This driven wheel carries a small toy vehicle of 500 g, and 60,000 are needed a year. Measured outward from the side wall's outer face, the tyre's middle lies at 5.7 mm and a 7.6 mm bush butts on the hub at 9.7 mm; toward the wall 0.2 mm of end float must remain. The rubber tyre is 8 mm wide, 40 mm outside and 32.2 mm in its free bore, and should be stretched on by about 2.5%. The acetal shaft is a hexagon, 4 mm across flats with corners rounded to 4.55 mm; it turns at up to 177 rpm and transmits 0.086 N m when stalled. A child pushes the wheel on and pulls it off by hand, yet it must not creep along the shaft. It runs indoors on hard floors.

The tyre's stretch sets the rim at 33 mm. ABS, injection moulded, is stiff enough, and the rim drafts both ways from its middle so that the parting runs round it. Rim and web are both about 1.6 mm, so they cool alike. The web sits near the outer face, which leaves one deep side for the core.

The hub is 9.5 mm long: it stands 1.5 mm out toward the wall, keeps the 0.2 mm float, and ends flush outside where the bush butts.

A hexagon of 4.1 mm carries the torque over 8 mm. It would slide freely, so two ribs, 3.9 mm apart, grip the shaft at the inner end. A 1 mm slot, 3 mm deep, parts the hub there into two jaws that spring open by 0.05 mm each. Beyond the socket the hub is cored to 5.1 mm. Four 4 mm holes pass through the web.

CAD program (build123d, mm):

```python
"""Wheel. The origin is the middle of the rim, on the axis, 5.7 mm outside the side wall's outer face; z points outward."""

import math
from build123d import *

PITCH = 7
EDGE = 5  # last hole to the edge
THICK = 7
HOLE = 4
SHAFT_HOLE = 4.8
RING_WALL = 1.2
BLOCK_DRAFT, DRAFT = 0.6, 1
RECESS = 0.5
SOCKET_FLATS = 4.1  # the hexagon slides on a shaft and carries the torque
SOCKET_GRIP, GRIP_RIB, HUB_SLOT, JAW, JAW_RIB, RIB_RAMP = 3.9, 1, 1, 3, 1.2, 0.4
BUSH = 7.6
BUSH_LENGTH = 7
FLOAT = 0.2  # end play toward the wall
WHEEL = 33
WHEEL_WIDTH = 8
WHEEL_WALL = 1.6
WHEEL_DISH = 1
KNOB_OFFSET = 11.5  # from the plane of the knob gear, which follows the bush on the shaft, to the axis of the rotor that it drives
KNOB_HUB = 9.6  # length of the knob gear's hub; it butts on the bush, which sets the mesh
INSIDE_X = 5 * PITCH + EDGE
OUTSIDE_X = INSIDE_X + THICK
WING_X = OUTSIDE_X + EDGE
ROTOR_X = WING_X + 4 * PITCH
KNOB_X = ROTOR_X - KNOB_OFFSET
WHEEL_X = KNOB_X - KNOB_HUB / 2 - BUSH_LENGTH - WHEEL_WIDTH  # the rim's inner face, from the middle of the vehicle; the bush and then the knob gear butt on the wheel's outer end
WHEEL_COLLAR = WHEEL_X - OUTSIDE_X - FLOAT
LOW = (Align.CENTER, Align.CENTER, Align.MIN)


def cos(angle):
    return math.cos(math.radians(angle))


def sin(angle):
    return math.sin(math.radians(angle))


def add_post(places, diameter, z0, z1, taper=DRAFT, mode=Mode.ADD):
    """Round bosses or holes from z0 to z1, narrowing toward z1."""
    height = abs(z1 - z0)
    with Locations(*[Plane((x, y, z0), (1, 0, 0), (0, 0, z1 - z0)) for x, y in places]):
        if taper:
            Cone(diameter / 2, diameter / 2 - height * math.tan(math.radians(taper)), height, align=LOW, mode=mode)
        else:
            Cylinder(diameter / 2, height, align=LOW, mode=mode)


def add_barrel(diameter, middle, half):
    """A round hub or rim, drafted both ways from its middle."""
    for side in (1, -1):
        add_post([(0, 0)], diameter, middle, middle + side * half)


def cut_holes(places, diameter, z0, z1):
    with Locations(*[(x, y, (z0 + z1) / 2) for x, y in places]):
        Cylinder(diameter / 2, abs(z1 - z0), mode=Mode.SUBTRACT)


def hexagon(flats, turns=(0,)):
    with BuildSketch() as outline:
        for turn in turns:
            RegularPolygon(flats / 2, 6, major_radius=False, rotation=turn)
    return outline.sketch


def shaft_socket(z0, z1, rib):
    """The hexagon from z0 to z1, with a rib on two opposite flats over the first length rib."""
    flat, crest = SOCKET_FLATS / 2, SOCKET_GRIP / 2
    with BuildPart() as part:
        extrude(Pos(0, 0, z0) * hexagon(SOCKET_FLATS), z1 - z0)
        with BuildSketch(Plane.YZ):
            Polygon((crest, z0 - 1), (flat + 0.1, z0 - 1), (flat + 0.1, z0 + rib + 2 * RIB_RAMP), (crest, z0 + rib), align=None)
            mirror(about=Plane.YZ)
        extrude(amount=GRIP_RIB / 2, both=True, mode=Mode.SUBTRACT)
    return part.part


def cut_shaft_socket(z0, z1, mouths, jaw=None):
    """A socket with a lead-in at each mouth (z, inward). A slot from z0 leaves two jaws of length jaw; without one, the hub is slit along one side."""
    add(shaft_socket(z0, z1, JAW_RIB if jaw else z1 - z0), mode=Mode.SUBTRACT)
    for z, way in mouths:
        with Locations(Plane((0, 0, z), z_dir=(0, 0, way))):
            Cone(SHAFT_HOLE / 2, SHAFT_HOLE / 2 - 0.5, 0.5, align=LOW, mode=Mode.SUBTRACT)
    with Locations((0 if jaw else BUSH / 2, 0, z0)):
        Box(BUSH + 1 if jaw else BUSH, HUB_SLOT, jaw or z1 - z0, align=LOW, mode=Mode.SUBTRACT)


diameter = WHEEL
inner = WHEEL_COLLAR
outer = 0
holes = range(0, 360, 90)

half = WHEEL_WIDTH / 2
web, places = half - WHEEL_DISH - WHEEL_WALL, [(diameter / 4 * cos(a), diameter / 4 * sin(a)) for a in holes]
with BuildPart() as part:
    add_barrel(diameter, 0, half)
    add_post([(0, 0)], diameter - 2 * WHEEL_WALL, half, half - WHEEL_DISH, mode=Mode.SUBTRACT)
    add_post([(0, 0)], diameter - 2 * WHEEL_WALL, -half, web, DRAFT, Mode.SUBTRACT)
    add_post([(0, 0)], BUSH + 0.2, web, half + outer)
    add_post([(0, 0)], BUSH + 0.2, web, -half - inner)
    if holes:
        add_post(places, HOLE + 2 * RING_WALL, web, half - RECESS, taper=0)
        cut_holes(places, HOLE, -half, half)
    cut_shaft_socket(-half - inner, half - inner, [(-half - inner, 1), (half - inner, -1)], JAW)
    add_post([(0, 0)], SHAFT_HOLE + 0.3, half + outer, half - inner, BLOCK_DRAFT, Mode.SUBTRACT)

result = part.part
```
